A sealed battery of 3.5 kg stands on the floor of a cart that is sometimes tipped or lifted over steps, and something must hold it down yet let a technician change it from above. The block is 98 mm long, 151 mm wide and 95 mm high and stands on a 0.8 mm ledge inside a rim whose outside is 50.5 mm from the battery's middle; M5 threads wait in the floor on the lengthwise centre line, 66 mm to each side of that middle, and the bare terminals rise from the top 61.5 mm off that line. Allow 103 N upward, three times the battery's weight, for jolts, and two a year.

Two screws from above and one loose part: that calls for a bridge over the battery. I fold it from 1.5 mm DC01 steel, 25 mm wide, and zinc plate it. That width keeps its edge 49 mm from the middle of the terminals.

The legs stand 53 mm from the middle, 4 mm clear of the battery and 2.5 mm clear of the rim, so the strap drops in without catching. The top leaves 2 mm over the battery for a strip of 3 mm foam, which takes up the scatter in battery height and presses the block down without marking it.

Each leg pulls with 52 N, and the screw sits 12 mm outside it. The foot therefore bends with 0.62 N·m, and the 19.5 x 1.5 mm left beside its hole gives 85 MPa, below yield. The top sees about 150 MPa if the foam presses evenly, so jolts are to be tested. The feet are 22 mm long and have 5.5 mm holes, so the screws find their threads.

CAD program (build123d, mm):

```python
"""Battery strap."""

from itertools import combinations
from build123d import *
from build123d.topology.three_d import BRepFilletAPI_MakeFillet

SIDES = (-1, 1)  # rear, front
UP = (0, 0, 1)
SKIN = 0.8
STRIP = 1.5
BEND_R = 1
CLEAR = {3: 3.4, 4: 4.5, 5: 5.5, 6: 6.6}
BATTERY, BATTERY_X = (98, 151, 95), 135  # 12 V 12 Ah block
STRAP_W = 25
STRAP_FOOT = 22
STRAP_HALF = BATTERY[0] / 2 + 4
PAD_T = 2


def folded(facets, thickness, grow, radius=BEND_R, trim=None):
    """A bent sheet from the flat facets of one of its faces. It thickens toward grow from the first facet;
    radius is the inside radius, or a function of a fold's middle; trim is a plane that the face ends on."""
    faces = [f if isinstance(f, Face) else Face(Wire.make_polygon(f)) for f in facets]
    first = lambda shell: min(shell.faces(), key=lambda f: (f.center() - faces[0].center()).length)
    way = lambda shell: 1 if first(shell).normal_at().dot(Vector(grow)) > 0 else -1
    skin = Shell(faces)
    folds = [(e, way(skin) * a.normal_at().dot(b.center() - e.center()) > 0)
             for a, b in combinations(skin.faces(), 2) for e in a.edges() if any(e.is_same(k) for k in b.edges())]
    rounding = BRepFilletAPI_MakeFillet(skin.wrapped)  # fillet() takes solids only
    for edge, outside in folds:
        rounding.Add((radius(edge.center()) if callable(radius) else radius) + thickness * outside, edge.wrapped)
    skin = Compound.cast(rounding.Shape()).shells()[0]
    if trim:
        skin = Shell([face.split(trim) for face in skin.faces()])
    return Solid.thicken(skin, way(skin) * thickness)


def across(profile, half):
    """Facets of a strip that follows a line of (x, z), half wide to each side."""
    return [[(x0, -half, z0), (x1, -half, z1), (x1, half, z1), (x0, half, z0)] for (x0, z0), (x1, z1) in zip(profile, profile[1:])]


def pierce(places, diameter, depth=8):
    """Round holes through the sheet that is being built, one at each place."""
    with Locations(*places):
        Cylinder(diameter / 2, depth, mode=Mode.SUBTRACT)


strap_spots = [BATTERY_X + s * (STRAP_HALF + 13) for s in SIDES]

top, foot = SKIN + BATTERY[2] + PAD_T, STRAP_HALF + STRAP_FOOT
line = [(-foot, 0), (-STRAP_HALF, 0), (-STRAP_HALF, top), (STRAP_HALF, top), (STRAP_HALF, 0), (foot, 0)]
with BuildPart() as strap:
    add(folded(across(line, STRAP_W / 2), STRIP, UP, STRIP))
    pierce([(x - BATTERY_X, 0) for x in strap_spots], CLEAR[5])

result = strap.part
```
